A pallet stacker's moving mast climbs inside two fixed uprights, and this is the left one. It stands on a foot plate, the datum, and is welded along its front to a bulkhead, to a beam at 614 to 664 mm and to a tie plate at 1,377 to 1,597. Two rollers, 70.1 mm in diameter and 23 wide, run in it 700 mm apart; the lower one travels from 67 to 822 mm. They press fore and aft with 9.4 kN each, a couple of 6.6 kN·m. A bronze pad stands 6.5 mm beyond each roller's outer end and takes side thrust with 0.5 mm of play. Two M8 x 1 inductive switches must sense the ends of the travel: one the lower pad at its lowest, the other the upper pad at its highest. We build 200 trucks a year.

The rollers push both ways and the pads push sideways, so the upright has to be a channel. Standard mast channel in S355 already has that track, and sawing it to length leaves little else to do.

It is 103 x 50 with 16 mm walls. The 71 mm between the flanges gives the roller 0.9 mm of play. The 34 mm of depth holds roller, pad and play, with 4 mm of flange beyond the roller. The couple bends the section, 68,700 mm³, at 96 MPa. Each roller, bearing on about 19 mm of its width, presses on the flange with some 720 MPa.

The upper roller's edge reaches 1,557 mm; the rail is 1,697 long. The switches screw into two tapped holes through the web, on its centreline at 67 and 1,522 mm, where they face the pads and stay out of the track.

The model, in CadQuery:

```python
"""Outer rail left."""

import cadquery as cq

PLATE = 15
LEG_H = 55
LEG_UNDER = 23
LEG_TOP = LEG_UNDER + LEG_H
RAIL_D, RAIL_W, RAIL_WALL = 103, 50, 16  # the track of the standard 103 mm mast profile; web as thick as the flanges
FOOT_TOP = LEG_TOP + PLATE
OUTER_TOP = 1790
FORK_LOW = 90
FORK_HIGH = 1600
STROKE = (FORK_HIGH - FORK_LOW) / 2
MAST_ROLLERS_Z = (160, 860)
LIMIT_SWITCHES_Z = (MAST_ROLLERS_Z[0], MAST_ROLLERS_Z[1] + STROKE)


def rail(length):
    """A channel along z: the back of its web at x = 0, its flanges toward -x."""
    return (
        cq.Workplane("XY")
        .moveTo(-RAIL_W / 2, 0)
        .rect(RAIL_W, RAIL_D)
        .extrude(length)
        .moveTo(-(RAIL_W + RAIL_WALL) / 2, 0)
        .rect(RAIL_W - RAIL_WALL, RAIL_D - 2 * RAIL_WALL)
        .cutBlind(length)
    )


switch_holes = (
    cq.Workplane("YZ")
    .pushPoints([(0, z - FOOT_TOP) for z in LIMIT_SWITCHES_Z])
    .circle(8 / 2)
    .extrude(-RAIL_WALL)
)

outer = rail(OUTER_TOP - FOOT_TOP).cut(switch_holes)

result = outer
```
